- Job: the last length of the layer on the back of a finger in an air-driven exercise glove. It ties a bellows to the finger and must let the finger curl.
- Datum: the line across the finger through the last saddle's two studs, on the outer face.
- Saddle studs: 3 mm, on the datum line, 3.25 mm to each side of the centreline.
- Tip cap studs: 3 mm, on the centreline, 12.45 and 18.95 mm ahead.
- Rivet plates: they carry the studs, and clamp the strip from below against saddle and cap. The saddle's reaches 2.75 mm ahead of the datum; the cap's lies from 9.7 to 21.7 mm ahead.
- Pocket for the fingertip: sewn on from below. It is 20 mm wide inside, with a round end of 10 mm radius centred 19.3 mm ahead. Its rim lies 5.5 mm below the outer face.
- The strip runs on behind the datum without a seam.
- Load: up to 11 N along the finger. It lengthens by up to 7 mm in a fist and must spring back.
- Against skin; wiped damp.
- 120,000 a year.

The rivet plates leave 9.7 - 2.75 = 6.95 mm of the strip free between saddle and cap. The 7 mm that it lengthens in a fist doubles this free length, and it has to come back, so it is 1.5 mm neoprene with a stretch facing, which springs back from twice its length. That leaves no reserve, so the cloth must be ordered to this stretch. A tape that can't stretch would stop the fist.

It is shaped over a pad, in one piece with the rest of the finger's strip, so no cross seam lies under a saddle. Outside it is 20 mm wide with a 10 mm round end, which fills the pocket's rim.

The sides turn down as skirts to 8 mm below the outer face. The pocket's rim lies at 5.5 mm, which leaves a 2.5 mm lap for the zigzag. The shoulders have a 5 mm radius outside.

The 3 mm holes match the studs. Those on the datum line are shared with the length behind. The cap's pair lies lengthwise.

The model, in OpenSCAD:

```openscad
// Tip strip. x runs toward the fingertip, and z = 0 is the outer face; the brief's datum line lies at x = 0.70.

$fn = 96;

CLOTH = 1.5;
FINGER_BACK = 20;  // width at the fingertip
SHOULDER_R = 5;
SKIRT_H = 8;
PITCH = 20;
CURL = 7;
AXIS_H = 11.5;
RIVET_PITCH = 6.5;
PUNCHED_D = 3;
END_RIVET_X = -3.6;  // under the tip cap the plate lies lengthwise

SADDLE_X = AXIS_H * sin(CURL / 2);
START_X = AXIS_H * tan(CURL / 2);  // the square end just meets the next span on the outside of the bend
EPS = 0.1;


// What punches the two holes for a rivet plate.
module punches() {
    for (side = [-1, 1])
        translate([0, side * RIVET_PITCH / 2, -2 * CLOTH])
            cylinder(d = PUNCHED_D, h = 2 * CLOTH + 0.5);
}

// The round end of the back, with its shoulder; past lengthens it downward.
module round_end(inset, past) {
    half_w = FINGER_BACK / 2 - inset;
    r = SHOULDER_R - inset;
    rotate_extrude()
        polygon([
            [0, -SKIRT_H - past],
            [half_w, -SKIRT_H - past],
            for (a = [0 : 360 / $fn : 90])
                [half_w - r + r * cos(a), -inset - r + r * sin(a)],
            [0, -inset]
        ]);
}

// The back of a straight digit, from beyond the last saddle to its round end.
module back_form(inset = 0, past = 0) {
    hull()
        for (x = [START_X - EPS, PITCH])
            translate([x, 0, 0])
                round_end(inset, past);
}

intersection() {
    difference() {
        back_form();
        back_form(CLOTH, EPS);

        translate([SADDLE_X, 0, 0])
            punches();
        translate([PITCH + END_RIVET_X, 0, 0])
            rotate([0, 0, 90])
                punches();
    }
    translate([START_X, -FINGER_BACK, -2 * SKIRT_H])
        cube([2 * PITCH, 2 * FINGER_BACK, 4 * SKIRT_H]);
}
```
